Groomers set the blade tension of their shears with this dial, by finger alone, and it is also the tool's ornament. Heights are from the plane where the blades meet. It runs on an M3 × 0.35 screw thread from 3.6 to 5.1 mm; below that, the screw's square, 4 mm across corners, reaches 2.6 mm. Six pips on a 5.6 mm circle, 60 degrees apart and 0.2 mm high, press up against it from a plate whose top is at 2.56 mm, with 52 N as set and 84 N four clicks tighter. One click should change the load by about 9 N, which takes 0.03 mm of travel. The plate lies in a 9.6 mm recess in the blade, whose face is at 2.8 mm. One flat-backed stone up to 4.9 mm across and ten up to 2 mm are to be glued on top. Wet hands and disinfectant touch it; 3,000 a year are required.

Twelve notches divide the 0.35 mm pitch into steps of 0.029 mm, as asked, and take all six pips at once. They are 0.06 mm deep with a 2.5 mm radius, shallow enough for fingers to push the pips out either way.

The 8.9 mm hub enters the recess as the dial is tightened, and a 4.4 mm bore at its foot clears the screw's square. Above it a rim 10 mm across and 2 mm high has crossed knurls 0.2 mm deep for wet fingers.

The centre stone sits in a 4.9 mm pocket over the screw's end. The ten small ones ring it on a 7.3 mm circle, in 2 mm pockets. All the pockets are only 0.2 mm deep, as the walls between them are just 0.2 to 0.25 mm.

Free-cutting brass suits the fine thread and the small milled details. Chrome plating protects it from damp.

The model, in FreeCAD:

```python
"""Tension dial."""

import math
import FreeCAD as App
import Part
from FreeCAD import Vector

COMB_WEB = 1.2
SPRING_FITTED = 0.48
CLICK_T = 0.4
CLICK_Z = COMB_WEB + 2 * SPRING_FITTED
NOTCHES, NOTCH_R, NOTCH_DEPTH, NOTCH_FROM = 12, 2.5, 0.06, 2.5
THREAD_D = 3
DIAL_D, RIM_Z, DIAL_Z, DIAL_CHAMFER = 10, 3.7, 5.7, 0.25
KNURLS, KNURL_DEPTH, KNURL_RUN_OUT = 36, 0.2, 0.5
HUB_D, HUB_Z, HUB_BORE_D, HUB_BORE_DEPTH = 8.9, CLICK_Z + CLICK_T + 0.15, 4.4, 0.5  # the pips lie in the notches; the bore clears the screw's square
GEMS = 10
GEM_CIRCLE = 3.65
STONE_SINK, STONE_SEAT_D, GEM_SEAT_D = 0.2, 4.9, 2  # the seats take the largest stones of their sizes

Z_AXIS = Vector(0, 0, 1)


def knurl_groove(hand):
    """One V groove across the dial's rim, right-handed for 1."""
    root, width, start, rise = DIAL_D / 2 - KNURL_DEPTH, 1.5 * KNURL_DEPTH, RIM_Z - KNURL_RUN_OUT, DIAL_Z - RIM_Z + 2 * KNURL_RUN_OUT
    profile = Part.makePolygon([
        Vector(root, 0, 0),
        Vector(root + width, -width, 0),
        Vector(root + width, width, 0),
        Vector(root, 0, 0),
    ])
    spine = Part.Wire([Part.makeLine(Vector(0, 0, 0), Vector(0, 0, rise))])
    helix = Part.Wire(Part.makeHelix(math.pi * DIAL_D, rise, DIAL_D / 2, 0, hand < 0).Edges)
    pipe = Part.BRepOffsetAPI.MakePipeShell(spine)
    pipe.setAuxiliarySpine(helix, True, 0)
    pipe.add(profile)
    pipe.build()
    pipe.makeSolid()
    return pipe.shape().translated(Vector(0, 0, start))


dial = Part.makeCylinder(DIAL_D / 2, DIAL_Z - RIM_Z, Vector(0, 0, RIM_Z))
dial = dial.makeChamfer(DIAL_CHAMFER, [e for e in dial.Edges if isinstance(e.Curve, Part.Circle)])
hub = Part.makeCylinder(HUB_D / 2, RIM_Z - HUB_Z, Vector(0, 0, HUB_Z))
hub = hub.cut(Part.makeCylinder(HUB_BORE_D / 2, HUB_BORE_DEPTH, Vector(0, 0, HUB_Z)))
dial = dial.fuse(hub)
dial = dial.cut(Part.makeCylinder(THREAD_D / 2, DIAL_Z - HUB_Z, Vector(0, 0, HUB_Z)))
dial = dial.cut(Part.makeCylinder(STONE_SEAT_D / 2, STONE_SINK, Vector(0, 0, DIAL_Z - STONE_SINK)))
gem_seat = Part.makeCylinder(GEM_SEAT_D / 2, STONE_SINK, Vector(GEM_CIRCLE, 0, DIAL_Z - STONE_SINK))
for i in range(GEMS):
    dial = dial.cut(gem_seat.rotated(Vector(0, 0, 0), Z_AXIS, i * 360 / GEMS))

# a round-ended bar along +x
sides = Part.makePolygon([
    Vector(-NOTCH_R, 0, 0),
    Vector(HUB_D / 2, 0, 0),
    Vector(HUB_D / 2, 0, -NOTCH_R),
    Vector(0, 0, -NOTCH_R),
])
end = Part.Arc(
    Vector(0, 0, -NOTCH_R),
    Vector(-NOTCH_R * math.sqrt(0.5), 0, -NOTCH_R * math.sqrt(0.5)),
    Vector(-NOTCH_R, 0, 0),
)
notch = Part.Face(Part.Wire(sides.Edges + [end.toShape()])).revolve(Vector(0, 0, 0), Vector(1, 0, 0), 360)
notch = notch.translated(Vector(NOTCH_FROM, 0, HUB_Z + NOTCH_DEPTH - NOTCH_R))
for i in range(NOTCHES):
    dial = dial.cut(notch.rotated(Vector(0, 0, 0), Z_AXIS, i * 360 / NOTCHES))

# the knurls come last, as they leave hundreds of small faces
for hand in (1, -1):
    groove = knurl_groove(hand)
    grooves = [groove.rotated(Vector(0, 0, 0), Z_AXIS, i * 360 / KNURLS) for i in range(KNURLS)]
    dial = dial.cut(grooves)

result = dial.removeSplitter()
Part.show(result)
```
